- Holds a cable clamp above a side wall of a robot's turret, where the cable starts its loop to the moving arm.
- Datum: the point midway between two M6 threads, 40 mm apart and level, in a machined upright pad. The pad is 58 wide and reaches 18 mm above and below them.
- The clamp is a plastic block, 50 wide, 20 high and 35 deep, with two screws of M5, 38 apart and level. Its centre belongs 68 mm above the datum, and it stands on the side away from the turret.
- The loop pulls with up to 100 N in any direction, millions of times.
- Fitters change the clamp from outside, with no access behind.
- Quantity: 400 a year. Indoor, dusty.

Pad and clamp both face the same way, so a flat plate joins them without a bend. I cut it by laser from S235, 60 by 100 and 5 thick, with corners of 6.

From the pad's upper edge to the clamp is 50 mm. A pull of 100 N toward the turret gives 100 × 50 / 250 = 20 MPa. A pull away from it lifts the plate off that edge and bends it most at the M6 screws, where the holes leave 46.8 mm of width: 100 × 68 / 195 = 35 MPa. Both are low enough for any number of cycles. A sideways pull puts 100 × 68 / 40 = 170 N up or down on each M6 screw and 50 N sideways, together 177 N.

The thickness also serves the clamp. Its screws can have no nuts behind, so the plate is tapped M5 right through, and 5 mm give six turns of thread.

Two holes of 6.6 take the M6 screws. The plate is 5 mm wider than the clamp on each side, so the block is backed all over. After tapping it is tumbled and painted.

The model, in FreeCAD:

```python
"""Cable mast, with y up. The brief's datum is at x = 0, y = 260, z = 5: the face z = 5 lies on the pad, and the clamp stands on z = 0."""

import math
import FreeCAD as App
import Part
from FreeCAD import Vector

CLEAR = {3: 3.4, 4: 4.5, 5: 5.5, 6: 6.6, 8: 9, 10: 11, 12: 13.5, 16: 18}
O = (0, 0)


def polar(r, angle, at=O):
    return at[0] + r * math.cos(math.radians(angle)), at[1] + r * math.sin(math.radians(angle))


def ring(n, d, start=0, at=O):
    return [polar(d / 2, start + 360 * k / n, at) for k in range(n)]


CLAMP_PITCH = 38


def clamp_holes(at, spin=0):
    return ring(2, CLAMP_PITCH, spin, at)


MAST_AT = (0, 328)
MAST_T = 5
MAST_SCREWS = ring(2, 40, 0, (0, 260))


def pierce(shape, points, d, t):
    return shape.cut([Part.makeCylinder(d / 2, t + 2, Vector(*p, -1)) for p in points])


mast = Part.makeBox(60, 100, MAST_T, Vector(-30, 242, 0))
corners = [e for e in mast.Edges if e.BoundBox.ZLength > MAST_T / 2]
mast = mast.makeFillet(6, corners)
mast = pierce(mast, MAST_SCREWS, CLEAR[6], MAST_T)
mast = pierce(mast, clamp_holes(MAST_AT), 5, MAST_T)  # clamp threads, M5 right through

result = mast
Part.show(result)
```
